An electrician lands the earth cable of a 400 A plug-in unit on the case's rear wall, at either of two places. Design the lug.

Zero is the fixing bolt's axis at the wall's inside face. Left and right are as seen from behind the unit.

- Cable: 3 to 1/0 AWG, up to 9.5 mm over the bare strands. It arrives from the left, parallel to the wall.
- It is clamped from the front by an M10 × 16 socket set screw, which must not turn the lug on the wall.
- Fixing bolt: M6, with a 6.3 mm square neck that projects 2.5 mm from the wall. Its nut bears on an 18 mm washer.
- A steel pan begins 23 mm to the right of the bolt.
- The joints to wall and cable must keep a low resistance for years indoors, to UL 486.
- Quantity: 3,000 a year.

The lug's profile is the same across its width, so it is sawn in 22 mm lengths from an extruded bar. 6101-T6 conducts well and is strong enough for threads. Tin plating keeps the aluminium from forming a resistive oxide at the joints. The painted wall must be masked under the lug.

- **Foot:** 24 mm long and 6 mm thick. It ends 12 mm to the right of the bolt, well short of the pan, and leaves 3 mm between washer and cable block.
- **Square hole:** 6.6 mm, broached, over the bolt's 6.3 mm neck. Tightening the set screw, 21 mm from the bolt, would otherwise swing the lug round.
- **Cable block:** 18 mm long and 28 mm high, with a 10 mm bore for strands of up to 9.5 mm. The bore runs 1 mm above the foot's face, so the drill does not cut the foot.
- **Thread:** 11 mm of metal above the bore gives the M10 screw about seven turns.

The part in CadQuery (millimetres):

```python
"""Earth lug."""

import cadquery as cq

NECK_HOLE = 6.6
EARTH_LUG = dict(width=22, tang=24, barrel=18, height=28, thick=6, bore=10, screw=10)


def lug_section(tang, barrel, height, thick):
    back = -tang / 2 - barrel
    return [(tang / 2, 0), (tang / 2, thick), (-tang / 2, thick), (-tang / 2, height), (back, height), (back, 0)]


def make_lug(width, tang, barrel, height, thick, bore, screw):
    middle = -(tang + barrel) / 2
    bore_height = thick + 1 + bore / 2
    lug = (
        cq.Workplane("XY")
        .polyline(lug_section(tang, barrel, height, thick))
        .close()
        .extrude(width / 2, both=True)
    )
    bore_hole = (
        cq.Workplane("YZ", origin=(middle, bore_height, 0))
        .circle(bore / 2)
        .extrude(barrel, both=True)
    )
    screw_hole = (
        cq.Workplane("XZ", origin=(middle, height, 0))
        .circle(screw / 2)
        .extrude(height - bore_height, both=True)
    )
    return lug.cut(bore_hole).cut(screw_hole)


result = make_lug(**EARTH_LUG).cut(
    cq.Workplane("XY").box(NECK_HOLE, 2 * EARTH_LUG["thick"], NECK_HOLE)
)
```
